- Behind the sweeping roller of a robot vacuum, something must close the gap to the floor, so that dirt stays in front and suction isn't lost.
- Datum: floor at z 0; y forward from the rear edge of the slot that holds the part.
- The slot is in a removable cover: 152.6 mm long, y 0 to 1.9, open through to the underside at z 5.6.
- On its rear side the slot has a ledge at z 6.8, back to y −2.2.
- With the cover fitted, a fixed wall at z 8 lies over that ledge.
- Roller bristles pass at y 3.9 or further forward below z 8.
- Up to 2,700 Pa from behind; it also meets carpet, grit and door sills.
- 20,000 pieces a year.

The lip has to give way to sills and carpet and spring back, so it is rubber. EPDM stands damp and ageing. Its section is constant, so it is extruded and sawn to 152 mm, 0.3 mm short of the slot at each end.

The section is an upside-down L. A flange 1.2 mm thick lies on the ledge and fills the height up to the fixed wall, so the lip is trapped without glue and can be replaced when the cover is off.

The blade hangs to 0.8 mm above the floor. It doesn't drag on hard floors, and the gap left is only 0.8 x 152 = 122 mm². It is 1.5 mm thick where it leaves the slot and 1 mm at the tip, which makes the lower part softer. At full suction its free 4.8 mm should bend by about 0.15 mm, with rubber of 5 MPa, and stay well clear of the bristles.

The model, in build123d:

```python
"""Floor lip. The rear edge of its slot is at y 32.8 here, and the floor at z 0."""

from build123d import *

DECK_RIM = 8
LIP_Y, LIP_HALF = 33.8, 76


def lip_profile():
    return [(LIP_Y - 3, DECK_RIM), (LIP_Y - 3, DECK_RIM - 1.2), (LIP_Y - 0.8, DECK_RIM - 1.2), (LIP_Y - 0.8, 0.8), (LIP_Y + 0.2, 0.8), (LIP_Y + 0.7, 5), (LIP_Y + 0.7, DECK_RIM)]


with BuildPart() as lip:
    with BuildSketch(Plane.YZ):
        Polygon(*lip_profile(), align=None)
    extrude(amount=LIP_HALF, both=True)

result = lip.part
```
